- Weather cover round a drone's batteries; pillars inside carry the loads.
- Datum: floor top and body axis; angles anticlockwise from the nose.
- It fills the 168 mm between the floor and the plate above. The floor has M3 holes on radius 85 at ±45° and ±120°.
- Batteries: 130 × 75 mm, 126 high, centred 6 mm aft and 12 mm left. They leave rearward; their plugs reach 156 mm up.
- Rear door: 2 mm thick, outer radius 92, 95.4° wide, 162.4 high, 0.3 above the floor, with M3 screws 42.5° either side of the tail, 82 up.
- At 112°: 12 mm switches at heights 102 and 142, a 5 mm lamp at 122. The switch nuts sit 4 mm behind the face.
- Leads climb outside at the nose and both sides; their rubber edging reaches in to radius 90.2.
- The camera gimbal's plug needs a 24 × 7 mm slot at the nose, 142 up.
- Cooling air, light rain. 60 a year.

A thin drum with bosses, ledges and holes facing every way would need a costly mould with slides. Sixty a year don't pay for one, so I print it in PA12 and paint it.

The drum is 184 mm across with a 1.6 mm wall. It is 167.4 mm high, which leaves 0.6 mm of play in its gap. A print this size can come out 0.5 mm too high, and at the full 168 mm would then bow the floor and pull on the pillars. The plate above overhangs the wall by 13 mm and keeps light rain off the gap. At the nose and both sides the wall steps in by 2 mm to radius 90, so it clears the edging of the leads. Three 22 × 3 mm air slots sit low in each recess.

The doorway is 108 mm wide, because the batteries' left edge lies 49.5 mm off centre, and 158 mm high, so that a hand reaches the plugs. A 1.6 mm ledge at its sides and top backs the door. Bosses on the ledge take metal inserts, since these screws are undone at every battery change.

Four lugs take screws through the floor. The wall is thickened to 4 mm behind the switches, where their nuts pull.

The part in CadQuery (millimetres):

```python
"""Shell."""

import math
import cadquery as cq


def sin(degrees):
    return math.sin(math.radians(degrees))


def cos(degrees):
    return math.cos(math.radians(degrees))


def polar(radius, angle):
    return radius * cos(angle), radius * sin(angle)


PILOT = 2.3  # for 2.9 thread-forming screws in nylon
INSERT_D, INSERT_L = 4, 6  # M3 heat-set insert
PLATE_T = 2
HUB_Z = 432
SHELL_D = 184
SHELL_WALL = 1.6
FLOOR_Z = 262
SHELL_H = HUB_Z - PLATE_T - FLOOR_Z  # the gap, set by the pillars
SHELL_PLAY = 0.6  # the drum is so much lower, as a print can come out 0.5 too high
RECESS, RECESS_SPAN = 2, 24
SHELL_VENT_Z, SHELL_VENT, SHELL_PORT_Z = (18, 26, 34), (22, 3), 142
SHELL_LUGS = [polar(85, a) for a in (45, 120, -120, -45)]
DOOR_SPAN, DOOR_H, DOORWAY_W, DOORWAY_H, DOOR_SCREW_ANGLE, DOOR_SCREW_Z = 96, 163, 108, 158, 42.5, 82
PANEL_ANGLE, BUTTON_D, BUTTON_Z, STATUS_Z, KEY_Z = 112, 12, 142, 122, 102


def sector(inner, outer, span, height, middle=0):
    start, end = middle - span / 2, middle + span / 2
    return (
        cq.Workplane("XY")
        .moveTo(*polar(inner, start))
        .lineTo(*polar(outer, start))
        .threePointArc(polar(outer, middle), polar(outer, end))
        .lineTo(*polar(inner, end))
        .threePointArc(polar(inner, middle), polar(inner, start))
        .close()
        .extrude(height)
    )


def shell_body(radius, height):
    body = cq.Workplane("XY").circle(radius).extrude(height)
    wider = 2 * math.degrees((SHELL_D / 2 - radius) / radius)
    for angle in (0, 90, -90):
        body = body.cut(sector(radius - RECESS, radius + 1, RECESS_SPAN + wider, height, angle))
    return body


def radial(radius, angle, z):
    """A workplane that faces outwards, with its x axis down."""
    return cq.Workplane(
        cq.Plane(origin=(*polar(radius, angle), z), xDir=(0, 0, -1), normal=(*polar(1, angle), 0))
    )


def make_shell():
    outer = SHELL_D / 2
    part = shell_body(outer, SHELL_H - SHELL_PLAY).cut(shell_body(outer - SHELL_WALL, SHELL_H))
    part = part.union(sector(outer - RECESS - SHELL_WALL, outer - 1, DOOR_SPAN + 2, DOOR_H + 2, 180))  # jamb
    for side in (-1, 1):
        screw = radial(outer - RECESS - 1, 180 + side * DOOR_SCREW_ANGLE, DOOR_SCREW_Z)
        part = part.union(screw.circle(4.5).extrude(-(INSERT_L + 1)))
        part = part.cut(screw.circle(INSERT_D / 2).extrude(10, both=True))
    part = part.cut(sector(outer - RECESS, outer + 1, DOOR_SPAN, DOOR_H, 180))
    part = part.cut(
        cq.Workplane("XY")
        .box(SHELL_D, DOORWAY_W, DOORWAY_H, centered=(False, True, False))
        .translate((-SHELL_D, 0, 0))
    )
    lugs = cq.Workplane("XY").pushPoints(SHELL_LUGS)
    part = part.union(lugs.circle(6).extrude(11))
    part = part.cut(lugs.circle(PILOT / 2).extrude(11))
    for angle in (0, 90, -90):
        for z in SHELL_VENT_Z:
            part = part.cut(radial(outer - 8, angle, z).slot2D(*SHELL_VENT, 90).extrude(10))
    # the gimbal's lead and its plug pass here
    part = part.cut(radial(outer - 8, 0, SHELL_PORT_Z).slot2D(24, 7, 90).extrude(10))
    for z, hole in ((BUTTON_Z, BUTTON_D + 0.4), (STATUS_Z, 5.3), (KEY_Z, BUTTON_D + 0.4)):
        seat = radial(outer, PANEL_ANGLE, z)
        part = part.union(seat.circle(hole / 2 + 3.5).extrude(-4))
        part = part.cut(seat.circle(hole / 2).extrude(5, both=True))
    return part


result = make_shell()
```
